Carries a robot gripper's finger above a sealed cover while the jaw slides below it. Datum: centre of the jaw's top face, X along the stroke, Z up.

- Jaw: two 8 mm sleeves at X ±8 stand up 2.5 mm; M5 threads inside them, an M3 thread at X 0.
- Finger: sits at Z 5, with two 8 mm sleeves reaching 2.5 mm down at X ±8. Its M5 12.9 screws clamp with 10 kN each.
- Cover: top at Z 3.2. The opening's lip allows 16.6 mm of width below that, and 36.6 mm of length for the foot and its stroke of 8 mm.
- A shim, 0.5 thick, must ride with its underside at Z 3.5.
- Finger load at the jaw's face: 97 N m sideways, 60 N m along the stroke.
- It must stay on the jaw when no finger is fitted, and no coolant may creep in under it.
- 3,000 a year.

The joint must not gape under 97 N m, yet the foot can only be 16 mm wide. So the clamping force has to land at its edges. I relieve the underside along the middle, 10.5 mm wide, and across it, which leaves four corner lands. With 20 kN on them I estimate that the foot stays shut to 105 N m sideways and 70 N m along the stroke. The top is relieved along the middle only, so the finger stands on two outer strips.

The long relief is 0.75 mm deep and also takes a 1 mm O-ring round both sleeves. Two 8 H7 bores run through: the jaw's sleeves take the lower half, the finger's the upper. If both reached in 2.5 mm, they would meet with no gap, and a few hundredths too much length would lift the finger off its strips and take the clamping force from the lands. So I ask the jaw's designer to seat the jaw's two sleeves 0.2 mm deeper, to stand out 2.3 mm at most. That leaves a gap of 0.2 mm, and the finger's sleeves stay as they are. A sunk M3 screw holds the part without a finger.

Above the 28 × 16 foot, a pad of 30 × 18 mm overhangs by 1 mm and holds the shim down. The shim is glued with epoxy under the pad and all round the foot, since coolant could run down there outside the O-ring. The part itself is 420 stainless, milled, hardened to 50 HRC, and ground on both faces and in the bores.

The part in build123d (millimetres):

```python
"""Intermediate jaw."""

from collections import namedtuple
from math import radians, tan
from build123d import *

TOP = 65.5
FLOOR = TOP - 20
LEAD_IN = 0.3
WEDGE_Z = FLOOR + 0.5  # underside of the jaw; TOP, FLOOR and the _Z heights count from the gripper's underside
SMALL_GLAND = 0.75
JAW_H = 17.5
FINGER_PITCH = 16
SLEEVE_D = 8
SLEEVE_L = 5
PLATE_T = 1.2
PLATE_TOP = TOP + PLATE_T
SHIM_T = 0.5
SHIM_Z = PLATE_TOP + 0.3
PAD_L, PAD_W, PAD_R, PAD_H, PAD_Z = 30, 18, 4, SLEEVE_L, WEDGE_Z + JAW_H
NECK_L = 28
NECK_W = 16
NECK_H = SHIM_Z + SHIM_T - PAD_Z
PAD_RELIEF_W, PAD_CROSS_W, PAD_RELIEF = 10.5, 5, 0.2
UP = (0, 0, 1)
DOWN = (0, 0, -1)
PITCH = {2.5: 0.45, 3: 0.5, 4: 0.7, 5: 0.8}
POINT = tan(radians(20)) / 2  # height of a 140 degree drill point for each mm of diameter
BOTH = (1, -1)
Drilled = namedtuple("Drilled", "at way d depth mouth", defaults=[0])
Sunk = namedtuple("Sunk", "at way d depth mouth", defaults=[0])
Tapped = namedtuple("Tapped", "at way d depth drilled")
FINGERS = [(-i * FINGER_PITCH / 2, 0) for i in BOTH]


def level(places, z):
    return [(x, y, z) for x, y in places]


PAD_BORES = Sunk(level(FINGERS, SMALL_GLAND), UP, SLEEVE_D, PAD_H - PAD_RELIEF - SMALL_GLAND, 0.2)
PAD_MOUTHS = PAD_BORES._replace(at=level(FINGERS, PAD_H - PAD_RELIEF), way=DOWN)
PAD_SCREW_HOLE = Drilled([(0, 0, 0)], UP, 3.4, PAD_H)
PAD_SINK = Sunk([(0, 0, PAD_H)], DOWN, 5.8, 2.3)
BASE = (Align.CENTER, Align.CENTER, Align.MIN)
HANG = (Align.CENTER, Align.CENTER, Align.MAX)


def cut_holes(*patterns):
    """Cuts hole patterns into the part that is being built."""
    for h in patterns:
        with Locations(*[Plane(p, z_dir=h.way).location for p in h.at]):
            d, depth = h.d, h.depth
            Cylinder(d / 2, depth, align=BASE, mode=Mode.SUBTRACT)
            if isinstance(h, Tapped):
                d, depth = h.d - PITCH[h.d], h.drilled
                Cylinder(d / 2, depth, align=BASE, mode=Mode.SUBTRACT)
            elif h.mouth:
                Cone(d / 2 + h.mouth, d / 2, h.mouth, align=BASE, mode=Mode.SUBTRACT)
            if not isinstance(h, Sunk):
                with Locations((0, 0, depth)):
                    Cone(d / 2, 0, d * POINT, align=BASE, mode=Mode.SUBTRACT)


with BuildPart() as p:
    with BuildSketch():
        SlotOverall(NECK_L, NECK_W)
    extrude(amount=NECK_H)
    with BuildSketch(Plane.XY.offset(NECK_H)):
        RectangleRounded(PAD_L, PAD_W, PAD_R)
    extrude(amount=PAD_H - NECK_H)
    ends = p.faces().sort_by(Axis.Z)
    chamfer(ends[0].edges() + ends[-1].edges(), LEAD_IN)
    # Both faces are relieved along the middle, and the foot across it too; the deep relief takes the O-ring
    Box(PAD_CROSS_W, PAD_W, PAD_RELIEF, align=BASE, mode=Mode.SUBTRACT)
    Box(PAD_L, PAD_RELIEF_W, SMALL_GLAND, align=BASE, mode=Mode.SUBTRACT)
    with Locations((0, 0, PAD_H)):
        Box(PAD_L, PAD_RELIEF_W, PAD_RELIEF, align=HANG, mode=Mode.SUBTRACT)
    cut_holes(PAD_BORES, PAD_MOUTHS, PAD_SCREW_HOLE, PAD_SINK)

result = p.part
```
